The link from shoulder to elbow of a welding robot. Datum: shoulder axis; z toward the elbow, y along the axis, mm.
- Shoulder drive: face at y −75, spigot 120; twelve M10 threads on an 88 circle, 8 mm pin at radius 30. Peak 1,300 N m.
- Elbow drive: z 614, same y, spigot 90; nine M8 threads on a 62 circle, 6 mm pin at radius 39. Peak 610 N m.
- Screw heads bear on steel rings, 109 and 81 across.
- Shoulder stop: a 26 mm buffer below the axis at radius 115, y −65 to −85, met 3° beyond −90° and 155° with 15 kN.
- Elbow stops: two such buffers, met 112 below the elbow axis.
- Where the buffers sweep past, only the surfaces that meet them may come nearer than y −86.
- Five cables and hoses run up the outer side; their clamps take M5 screws at x −20 and 40, z 165 and 465.
- 1,500 a year.

A long, light link that is bent and twisted wants a closed box. It is sand cast in A356, heat treated to T6 and milled from both sides.

The box is 56 mm deep, from y −88 to −144, with 10 mm walls. About 110 mm wide at its narrowest, it has a section modulus near 73,000 mm³, so 1,300 N m gives 18 MPa.

One core forms the hollow. It stands on prints in the hub openings, 116 and 88 mm wide, which later admit the output screws. Two 8 mm ribs cross the hollow, each with a window that keeps the core in one piece.

Under the screw rings the hub floors are 21 mm thick. The hubs alone reach in to y −70, and their 5 mm deep seats centre the arm on the drives.

Two lugs on the lower hub meet the shoulder's buffer, and the flanks of a raised pad near the top meet the elbow's. The flat outer face carries the cable clamps' threads.

CAD program (build123d, mm):

```python
"""Lower arm."""

import math
from functools import cache
from typing import NamedTuple
from build123d import *

CUT = Mode.SUBTRACT
LEAD = 0.5  # lead-in chamfer of seats, spigots and shaft ends
BREAK = 0.5


def facing(way, x=0, y=0, z=0):
    """A frame at x, y, z whose z points the named way."""
    normal = [(-1 if way[0] == "-" else 1) * (way[1] == k) for k in "XYZ"]
    return Plane((x, y, z), x_dir=(0, 1, 0) if way[1] == "X" else (1, 0, 0), z_dir=normal).location


def up(z):
    return facing("+Z", z=z)


def down(z):
    return facing("-Z", z=z)


def polar(r, angle):
    return r * math.cos(math.radians(angle)), r * math.sin(math.radians(angle))


def circle_of(count, d, start=0):
    return [polar(d / 2, start + 360 * k / count) for k in range(count)]


def grid(width, height, u=0, v=0):
    return [(u + a * width / 2, v + b * height / 2) for a, b in ((1, 1), (-1, 1), (-1, -1), (1, -1))]


def oblong(u0, u1, v0, v1, r=0):
    return [(u0, v0, r), (u1, v0, r), (u1, v1, r), (u0, v1, r)]


def seen_from_left(spots):
    """Spots given as x, z, in the coordinates of a face that looks along +y."""
    return [(x, -z) for x, z in spots]


class Holes(NamedTuple):
    """Equal holes in a face. kind: drill (through), blind, tap, ream, sink (flat floor) or countersink (the mouth of a hole made before)."""
    face: Location
    spots: list
    d: float
    depth: float
    kind: str = "drill"

    def on(self, frame):
        return self._replace(face=frame * self.face)

    def entry(self, below=0, width=BREAK):
        """Countersinks where they enter the metal, so far below the face."""
        return Holes(self.face * up(-below), self.spots, self.d, width, "countersink")

    def exit(self, below):
        return Holes(self.face * down(-below), [(u, -v) for u, v in self.spots], self.d, BREAK, "countersink")


class Seat(NamedTuple):
    """A stepped bore: (diameter, depth from the face), widest first."""
    face: Location
    steps: list
    lead_in: float = LEAD


class Bolts(NamedTuple):
    """A screwed joint. The face is that of the tapped piece; the heads bear grip above it."""
    face: Location
    spots: list
    m: int
    length: int
    grip: float

    def on(self, frame):
        return self._replace(face=frame * self.face)

    def tapped(self, depth=None):
        return Holes(self.face, self.spots, self.m, depth or math.ceil(self.length - self.grip + 1.5 * PITCH[self.m]), "tap")

    def clear(self):
        return Holes(self.face * Pos(Z=self.grip), self.spots, CLEARANCE[self.m], self.grip)

    def sunk(self, thickness):
        return Holes(self.face * Pos(Z=thickness), self.spots, COUNTERBORE[self.m], thickness - self.grip, "sink")


class Dowels(NamedTuple):
    """Pins that are pressed so deep into a face. diamond: the diameter of a relieved head, which only clocks what a spigot at the face's origin centres."""
    face: Location
    spots: list
    d: int
    length: int
    depth: float
    diamond: int = 0

    def tight(self):
        return Holes(self.face, self.spots, self.d, self.depth, "ream")

    def mate(self):
        return Holes(self.face * down(0), [(u, -v) for u, v in self.spots], self.diamond or self.d, self.length - self.depth + 1, "ream")


class Tick(NamedTuple):
    """An engraved V line. Its bottom starts at the face's origin and runs along its x."""
    face: Location
    length: float


class Break(NamedTuple):
    """A chamfer round a flat face, on the edges whose middle lies above this z of the piece."""
    face: Location
    width: float = BREAK
    above: float = -math.inf

    def outline(self, skin):
        plane = Plane(self.face)
        return max((f for f in skin.filter_by(plane) if plane.contains(f.center(), 0.001)), key=lambda f: f.area).outer_wire()

    def takes(self, edge):
        return (edge @ 0.5).Z > self.above


class Ring(NamedTuple):
    """A bearing, seal or collar, and where it starts along its axis."""
    bore: float
    d: float
    width: float
    at: float

    @property
    def end(self):
        return self.at + self.width


class Cycloid(NamedTuple):
    """A cycloidal reducer: diameters, and the stations of output face, flange and inner end."""
    d: float
    spigot: float
    carrier: float
    bore: float
    o_ring: float
    output: float
    flange: float
    face: float
    end: float


PITCH = {3: 0.5, 4: 0.7, 5: 0.8, 6: 1, 8: 1.25, 10: 1.5, 12: 1.75, 16: 2}
CLEARANCE = {3: 3.4, 4: 4.5, 5: 5.5, 6: 6.6, 8: 9, 10: 11, 12: 13.5, 16: 18}
COUNTERBORE = {4: 8, 5: 10, 6: 11, 8: 15}
WASHER = {5: Ring(5.3, 10, 1, 0), 12: Ring(13, 37, 3, 0), 16: Ring(17, 30, 3, 0)}  # ISO 7089, and a large one to ISO 7093
DRILL_POINT = 140
DRAFT = 1.5
PLUG_THREAD = 10
LOWER_ARM = 614
L_RANGE = (-90, 155)
OVERRUN = 3  # degrees from the limits of L and U to their buffers
BUFFER = Ring(20, 26, 20, 0)  # a rubber sleeve on a hardened pin
ZERO_MARK = (20, 10, 1.5)
MARK_BOLTS = Bolts(up(0), [(-5.5, 0), (5.5, 0)], 3, 6, ZERO_MARK[2])
LEFT, RIGHT = facing("+Y"), facing("-Y")
BOX_FRONT = 150
PLATE_THICK = 5
EARTH_BOLT = Bolts(up(PLATE_THICK), [(-103, 0)], 5, 6, WASHER[5].width)  # size of the earth screw; ARM_EARTH_BOLT gives its place on the arm
BASE_EARTH_BOLT = EARTH_BOLT._replace(face=facing("+Y", -90, BOX_FRONT + 15, 110), spots=[(0, 0)])
L_MARK_X = 10
L_REDUCER = Cycloid(182, 148, 120, 22, 36, -75, -59, -45, -13)
HUB_WALL, SCREW_RING = 21, 5  # the output screws bear on the lower arm through steel rings
L_OUTPUT_BOLTS = Bolts(down(L_REDUCER.output), circle_of(12, 88), 10, 45, HUB_WALL + SCREW_RING)
L_DOWEL = Dowels(up(L_REDUCER.output), [(30, 0)], 8, 16, 8, diamond=8)
ARM_INNER, ARM_OUTER, ARM_HUB_Y, ARM_WALL = -88, -144, -70, 10
ARM_OUTLINE = [(-6, 0, 80), (660, 170, -600), (0, LOWER_ARM, 58), (-202, 520, -150), (-657, 420, -600), (105, 84, 200)]
ARM_PARTING = (ARM_INNER + ARM_OUTER) / 2
ARM_RIBS = (205, 410)
ARM_BOSSES = [(40, 168), (-66, 180), (39, 408), (-38, 394)]
ARM_PADS, ARM_PAD = (152, LOWER_ARM - 112), (44, 20, 12)
ARM_MARK = facing("+Y", L_MARK_X, ARM_INNER + ARM_PAD[2], ARM_PADS[0])
U_GAUGE_R, U_GAUGE_PIN = 108, (8, 6)  # U is at zero when a stepped pin goes through the elbow's lug into the upper pad
L_STOP_DIRECTION, DOG_REACH, DOG_WIDTH = 262, 115, 24  # two lugs on the hub meet the buffer under the L axis
L_DOGS = [L_STOP_DIRECTION + limit + way * (OVERRUN + math.degrees(math.asin((DOG_WIDTH - 2 + BUFFER.d) / 2 / DOG_REACH))) for limit, way in zip(L_RANGE, (-1, 1))]
HUB_SEAT = down(L_REDUCER.output - HUB_WALL)  # its plug feeds the reducer from the output side
L_CAP, U_CAP = (116, 138), (88, 106)  # opening and cap
CAP_THICK = 1.5
GUARD_Z = 315
GUARD_FACE = facing("-Y", 10, ARM_OUTER, GUARD_Z)
GUARD_BOLTS = Bolts(up(0), grid(68, 210), 5, 10, 2)
SADDLE_SPOTS = [(0, -150), (0, 150)]
SADDLE_BOLTS = Bolts(up(0), [(-30, 0), (30, 0)], 5, 10, 3)
ARM_EARTH_BOLT = BASE_EARTH_BOLT._replace(face=GUARD_FACE * Pos(34, -196))
U_REDUCER = Cycloid(136, 108, 90, 22, 36, -75, -58, -45, -15)
U_OUTPUT_BOLTS = Bolts(down(U_REDUCER.output), circle_of(9, 62), 8, 40, HUB_WALL + SCREW_RING)
U_DOWEL = Dowels(up(U_REDUCER.output), [polar(39, 20)], 6, 12, 6)


def rounded(corners):
    """A face through corners (u, v) or (u, v, radius)."""
    points, ends = [Vector(*c[:2]) for c in corners], []
    for k, corner in enumerate(corners):
        here, r = points[k], corner[2] if len(corner) > 2 else 0
        a, b = (points[k - 1] - here).normalized(), (points[(k + 1) % len(points)] - here).normalized()
        half = math.radians(a.get_angle(b)) / 2
        back = r / math.tan(half)
        ends.append([here + a * back, here + (a + b).normalized() * (r / math.sin(half) - r), here + b * back] if r else [here])
    return closed(ends)


def closed(stretches):
    """A face of three-point arcs and single points, joined by lines."""
    edges = []
    for this, following in zip(stretches, stretches[1:] + stretches[:1]):
        if len(this) == 3:
            edges.append(Edge.make_three_point_arc(*this))
        if (Vector(this[-1]) - Vector(following[0])).length > 1e-6:
            edges.append(Edge.make_line(this[-1], following[0]))
    return Face(Wire(edges))


def tangent_angle(a, b):
    """The direction of the outward normal of the tangent from circle a to circle b."""
    du, dv = b[0] - a[0], b[1] - a[1]
    return math.degrees(math.atan2(dv, du) - math.acos((a[2] - b[2]) / math.hypot(du, dv)))


def wrapped(circles, inset=0):
    """The face inside a band laid anticlockwise round circles (u, v, radius); a negative radius is a hollow."""
    arcs = []
    for k, (u, v, r) in enumerate(circles):
        start, end = tangent_angle(circles[k - 1], circles[k]), tangent_angle(circles[k], circles[(k + 1) % len(circles)])
        turn = (end - start) % 360 if r > 0 else -((start - end) % 360)
        arcs.append([Vector(u, v) + polar(r - inset, start + turn * t) for t in (0, 0.5, 1)])
    return closed(arcs)


def panel(width, height, r=0):
    return rounded(oblong(-width / 2, width / 2, -height / 2, height / 2, r))


def disc(d, u=0, v=0):
    return Face(Wire.make_circle(d / 2, Plane((u, v, 0))))


def prism(shape, start, end, frame=Location(), edge=0, mode=Mode.ADD):
    """Extrudes an outline along the frame's z. edge: the radius round both ends, or (start, end)."""
    face = rounded(shape) if isinstance(shape, list) else shape
    solid = extrude(Pos(Z=start) * face, end - start, dir=(0, 0, 1), mode=Mode.PRIVATE).solid()
    for level, r in zip((start, end), edge if isinstance(edge, tuple) else (edge, edge)):
        if r:
            solid = solid.fillet(r, solid.edges().filter_by_position(Axis.Z, level - 0.001, level + 0.001))
    add(frame * solid, mode=mode)


def across(shape, y0, y1, edge=0, mode=Mode.ADD):
    """Extrudes a side outline (x, z) from y0 to y1."""
    prism(shape, -y1, -y0, RIGHT, edge[::-1] if isinstance(edge, tuple) else edge, mode)


def drafted(shape, start, end, frame=Location(), edge=0, mode=Mode.ADD, angle=DRAFT):
    """Extrudes an outline away from the mould's parting, with draft, and rounds its far edge."""
    face, height = rounded(shape) if isinstance(shape, list) else shape, abs(end - start)
    solid = Solid.extrude(face, (0, 0, height))
    solid = solid.draft(solid.faces().filter_by(Plane.XY, reverse=True), Plane.XY, angle)
    if edge:
        solid = solid.fillet(edge, solid.edges().group_by(Axis.Z)[-1])
    add(frame * Pos(Z=start) * (solid if end > start else solid.mirror(Plane.XY)), mode=mode)


def chamfered(profile):
    """(radius, z) of a profile of (diameter, z) or (diameter, z, chamfer)."""
    points, out = [Vector(p[0] / 2, p[1]) for p in profile], []
    for k, here in enumerate(points):
        neighbours = (points[k - 1], points[(k + 1) % len(points)])
        out += [here + (n - here).normalized() * profile[k][2] for n in neighbours] if len(profile[k]) > 2 else [here]
    return [(p.X, p.Y) for p in out]


def turned(profile, frame=Location(), mode=Mode.ADD):
    """Revolves a profile about the frame's z."""
    add(frame * revolve(Plane.XZ * rounded(chamfered(profile)), Axis.Z, mode=Mode.PRIVATE), mode=mode)


def pilot(holes):
    """Diameter and depth of the drill that makes a blind hole, or goes before a tap, reamer or countersink."""
    if holes.kind == "blind":
        return holes.d, holes.depth
    if holes.kind == "tap":
        return round(holes.d - PITCH[holes.d] + 0.01, 1), holes.depth + 2 * PITCH[holes.d]
    return round(holes.d - (0.2 if holes.d <= 13 else 0.5), 1), holes.depth + 1


def machine(features):
    """Cuts chamfers, ticks, seats and holes."""
    for f in features.values():
        if isinstance(f, Break):
            chamfer(f.outline(faces()).edges().filter_by(f.takes), f.width)
            continue
        if isinstance(f, Tick):
            flank = Plane.YZ * rounded([(0, 0), (2, 2), (0, 2)])
            ends = [Pos(X=x) * Solid.revolve(Rot(Z=turn) * flank, 180, Axis.Z) for x, turn in ((0, 0), (f.length, 180))]
            add(f.face * (Solid.extrude(Plane.YZ * rounded([(0, 0), (2, 2), (-2, 2)]), (f.length, 0, 0)) + ends), mode=CUT)
            continue
        if isinstance(f, Seat):
            profile, level = ([(0, 0), (f.steps[0][0] + 2 * f.lead_in, 0)], f.lead_in) if f.lead_in else ([(0, 0)], 0)
            for d, depth in f.steps:
                profile, level = profile + [(d, -level), (d, -depth)], depth
            turned(profile + [(0, -level)], f.face, CUT)
            continue
        profile = [(0, 0), (f.d / 2, 0), (f.d / 2, -f.depth), (0, -f.depth)]
        if f.kind == "countersink":
            profile[1] = (f.d / 2 + f.depth, 0)
        if f.kind in ("blind", "tap", "ream"):
            d, depth = pilot(f)
            profile[3:] = [(d / 2, -f.depth), (d / 2, -depth)] * (d < f.d) + [(0, -depth - d / 2 / math.tan(math.radians(DRILL_POINT / 2)))]
        tool = Solid.revolve(Plane.XZ * rounded(profile), 360, Axis.Z)
        add([f.face * Pos(*spot) * tool for spot in f.spots], mode=CUT)


def repeated(bolts, spots):
    return bolts._replace(spots=[(u + a, v + b) for u, v in spots for a, b in bolts.spots])


def blend(builder, r):
    """Rounds the inside corners where the last feature meets the body."""
    fillet([e for e in builder.edges(Select.NEW) if e.is_interior], r)


def cap_bolts(cap):
    return Bolts(up(0), circle_of(4, sum(cap) / 2, 45), 4, 8, CAP_THICK)


ARM_ENDS = {"L": (0, L_REDUCER, L_OUTPUT_BOLTS, L_CAP), "U": (LOWER_ARM, U_REDUCER, U_OUTPUT_BOLTS, U_CAP)}
ARM_CUTS = {name: cut for axis, (z, reducer, bolts, cap) in ARM_ENDS.items() for name, cut in {
    f"{axis} reducer seat": Seat(facing("+Y", 0, ARM_HUB_Y, z), [(reducer.carrier, ARM_HUB_Y - reducer.output)]),
    f"{axis} screw seat": Seat(Pos(Z=z) * LEFT * HUB_SEAT * up(2), [(cap[0] - 6, 2)], lead_in=0),
    f"{axis} grease inlet": Holes(facing("+Y", 0, reducer.output, z), [(0, 0)], PLUG_THREAD, HUB_WALL + 6, "tap"),
    f"{axis} reducer screws": bolts._replace(grip=HUB_WALL).clear().on(Pos(Z=z) * LEFT),
    f"{axis} cap screws": cap_bolts(cap).tapped().on(facing("-Y", 0, ARM_OUTER, z))}.items()}
ARM_CUTS |= {
    "L dowel": L_DOWEL.tight().on(LEFT),
    "U dowel": U_DOWEL.tight().on(Pos(Z=LOWER_ARM) * LEFT),
    "earth screw": ARM_EARTH_BOLT.tapped(12),
    "guard screws": GUARD_BOLTS.tapped(12).on(GUARD_FACE),
    "saddle screws": repeated(SADDLE_BOLTS, SADDLE_SPOTS).tapped(12).on(GUARD_FACE),
    "accessory thread": Holes(facing("+Y", y=ARM_INNER + 5), seen_from_left(ARM_BOSSES[:1]), 10, 9, "tap"),
    "gauge threads": Holes(facing("+Y", y=ARM_INNER + ARM_PAD[2]), seen_from_left([(-13, z) for z in ARM_PADS]), 4, 8, "tap"),
    "mark screws": MARK_BOLTS.tapped().on(ARM_MARK),
    "zeroing hole": Holes(facing("+Y", 0, ARM_INNER + ARM_PAD[2], LOWER_ARM - U_GAUGE_R), [(0, 0)], U_GAUGE_PIN[1], 8, "ream"),
}


@cache
def lower_arm_body():
    with BuildPart() as room:
        across(wrapped(ARM_OUTLINE, ARM_WALL), ARM_OUTER + ARM_WALL, ARM_INNER - ARM_WALL, edge=5)
        for z, _, _, cap in ARM_ENDS.values():
            across(disc(cap[1] + 24, 0, z), ARM_OUTER, ARM_OUTER + ARM_WALL + 2, mode=CUT)
        for z in ARM_RIBS:
            prism(panel(300, 400), z - 4, z + 4, mode=CUT)
            prism(oblong(-22, 38, ARM_OUTER + 17, ARM_INNER - 17, 10), z - 4, z + 4)
    with BuildPart() as arm:
        drafted(wrapped(ARM_OUTLINE), -ARM_PARTING, -ARM_OUTER, RIGHT, edge=3)
        drafted(wrapped(ARM_OUTLINE), -ARM_PARTING, -ARM_INNER, RIGHT, edge=7)
        for z, reducer, _, _ in ARM_ENDS.values():
            turned([(0, ARM_INNER - 8), (reducer.carrier + 20, ARM_INNER - 8), (reducer.carrier + 16, ARM_HUB_Y, 1), (0, ARM_HUB_Y)], Pos(Z=z) * LEFT)
        for dog in L_DOGS:
            drafted(wrapped([(*polar(r, dog), DOG_WIDTH / 2) for r in (L_REDUCER.carrier / 2, DOG_REACH)]), -ARM_PARTING, 1 - ARM_HUB_Y, RIGHT, edge=2)
        for spot in ARM_BOSSES:
            drafted(disc(21, *spot), 6 - ARM_INNER, -5 - ARM_INNER, RIGHT, edge=2)
            blend(arm, 2)
        for z in ARM_PADS:
            drafted(Pos(Y=z) * panel(*ARM_PAD[:2], 4), 2 - ARM_INNER, -ARM_PAD[2] - ARM_INNER, RIGHT, edge=2)
            blend(arm, 3)
        add(room.part, mode=CUT)
        for z, _, _, cap in ARM_ENDS.values():
            across(disc(cap[0], 0, z), ARM_OUTER, ARM_OUTER + ARM_WALL + 6, mode=CUT)
    return arm.part


with BuildPart() as arm:
    add(lower_arm_body())
    machine(ARM_CUTS)

result = arm.part
```
